The front half of the cover over a robot's left elbow drive and upper forearm moves with the forearm, which folds by 135°. From the elbow's centre (x outward along its axis, y back, z up, arm hanging), it encloses a 62 mm drive along x from -37 to 37, whose plugs stand out to x = -52, and a second 62 mm drive along z that starts at z = -53. M3 threads wait in faces at y = -31, at x = -14, z = -49 and x = 0, z = -73. The upper arm's cover has an ear from x = 36.5 outward and a 75 mm bore round the elbow; the rear half meets this one at y = 0; and below z = -105.7 an 88 mm round cover turns by ±180°. Light knocks only, two a year.

Every edge but the seam faces something that moves, so the gaps shape the part. Round the elbow it is a barrel of 36 mm radius, 1.5 mm inside the upper arm's bore and 2.5 mm clear of the drive within. It ends at x = 34.5, 2 mm short of the ear. On the inner side it runs to x = -58, so its 2.5 mm wall passes 3.5 mm outside the plugs.

Downward it widens to a round of 44 mm radius, which matches the turning cover below, and stops at z = -104.3. That leaves a moving gap of 1.4 mm.

It is sintered in PA12, filled and painted, because two a year can't carry a mould. Two 9 mm pillars run in to the threaded faces and are bored 6.2 mm, which hides the M3 heads. The seam to the rear half is 0.6 mm, and each half gives 0.3.

CAD program (CadQuery, mm):

```python
"""Forearm cover, left front."""

import math
import cadquery as cq

THIN = 2.5
SEAM = 0.3
FOREARM_R = 44
ELBOW_R = 36
FOREARM_SEAM = 105
TURN_GAP = 0.7
DRIVE = dict(od=62, gear=27, length=74)
HOUSING_POST = 27
FOREARM_TOP = -53
LIGHT_T = 8
FOREARM_POSTS = [(-14, FOREARM_TOP + LIGHT_T / 2), (0, FOREARM_TOP - DRIVE["length"] + DRIVE["gear"] + HOUSING_POST)]  # (x, z)
POST = dict(d=9, bore=6.2, hole=3.6, floor=3)


def outline(plane, corners, inset=0.0):
    """A closed wire from corners (u, v) or (u, v, radius), drawn `inset` further in."""
    points = [cq.Vector(c[0], c[1]) for c in corners]
    turn = math.copysign(1, sum(a.cross(b).z for a, b in zip(points, points[1:] + points[:1])))
    arcs = []
    for k, corner in enumerate(corners):
        before = (points[k] - points[k - 1]).normalized()
        after = (points[(k + 1) % len(points)] - points[k]).normalized()
        half, side = before.getAngle(after) / 2, math.copysign(1, before.cross(after).z)
        toward = (after - before).normalized()
        tip = points[k] + toward * (side * turn * inset / math.cos(half))
        r = max(corner[2] - side * turn * inset, 0.5) if len(corner) > 2 else 0
        arc = (
            tip - before * (r * math.tan(half)),
            tip + toward * (r * (1 / math.cos(half) - 1)),
            tip + after * (r * math.tan(half)),
        )
        arcs.append((r, [p.toTuple()[:2] for p in arc]))
    wire = cq.Workplane(plane).moveTo(*arcs[-1][1][2])
    for r, (start, middle, end) in arcs:
        wire = wire.lineTo(*start)
        if r:
            wire = wire.threePointArc(middle, end)
    return wire.close()


def forearm_skin(wall=0):
    """The forearm up to its twist seam, about the elbow."""
    fairing = outline(
        "XZ", [(-10, 0), (-55, 0), (-53, -58, 16), (-22, -92), (-10, -92)], wall
    ).extrude(ELBOW_R - 1 - wall, both=True)
    fairing = fairing.intersect(
        outline(
            cq.Plane((0, 0, -120), (1, 0, 0), (0, 0, 1)),
            [(0, -ELBOW_R - 2), (0, ELBOW_R + 2), (-44, ELBOW_R + 2),
             (-58, ELBOW_R - 9), (-58, -ELBOW_R + 9), (-44, -ELBOW_R - 2)],
            wall,
        ).extrude(130)
    )

    bottom = -FOREARM_SEAM + TURN_GAP - wall
    tube = cq.Workplane("XY", origin=(0, 0, bottom)).circle(FOREARM_R - wall).extrude(-bottom)
    flanks = outline(
        "YZ",
        [(ELBOW_R - 1.5, 4), (FOREARM_R + 1, -84), (FOREARM_R + 1, -130),
         (-FOREARM_R - 1, -130), (-FOREARM_R - 1, -84), (-ELBOW_R + 1.5, 4)],
        wall,
    ).extrude(60, both=True)
    # room for the upper arm's ear
    ear = outline(
        cq.Plane((34.5 - wall, 0, 0), (0, 1, 0), (1, 0, 0)),
        [(-60, -115), (0, -55), (60, -55), (60, 20), (-60, 20)],
        -wall,
    ).extrude(60 - 34.5 + wall)
    # the inset brings the profile's lower edge onto the axis
    elbow = outline(
        "XY",
        [(-58, -wall), (-58, ELBOW_R - 9, 6), (-51, ELBOW_R, 6),
         (34.5 + 2 * wall, ELBOW_R), (34.5 + 2 * wall, -wall)],
        wall,
    ).revolve(360, (0, 0, 0), (1, 0, 0))
    return tube.intersect(flanks).cut(ear).union(elbow).union(fairing)


# Pillars run in to the frame at the posts, each bored for its screw
posts = cq.Workplane("XZ", origin=(0, -DRIVE["od"] / 2, 0))
pillars = posts.pushPoints(FOREARM_POSTS).circle(POST["d"] / 2).extrude(140)
bores = posts.workplane(offset=POST["floor"]).pushPoints(FOREARM_POSTS).circle(POST["bore"] / 2).extrude(140)
holes = posts.pushPoints(FOREARM_POSTS).circle(POST["hole"] / 2).extrude(POST["floor"])

# A skin less its room
room = forearm_skin(THIN).cut(pillars)
shell = forearm_skin().cut(room).cut(bores).cut(holes)

front = cq.Workplane("XZ", origin=(0, -SEAM, 0)).rect(400, 400).extrude(200)
cover = shell.intersect(front)

result = cover
```
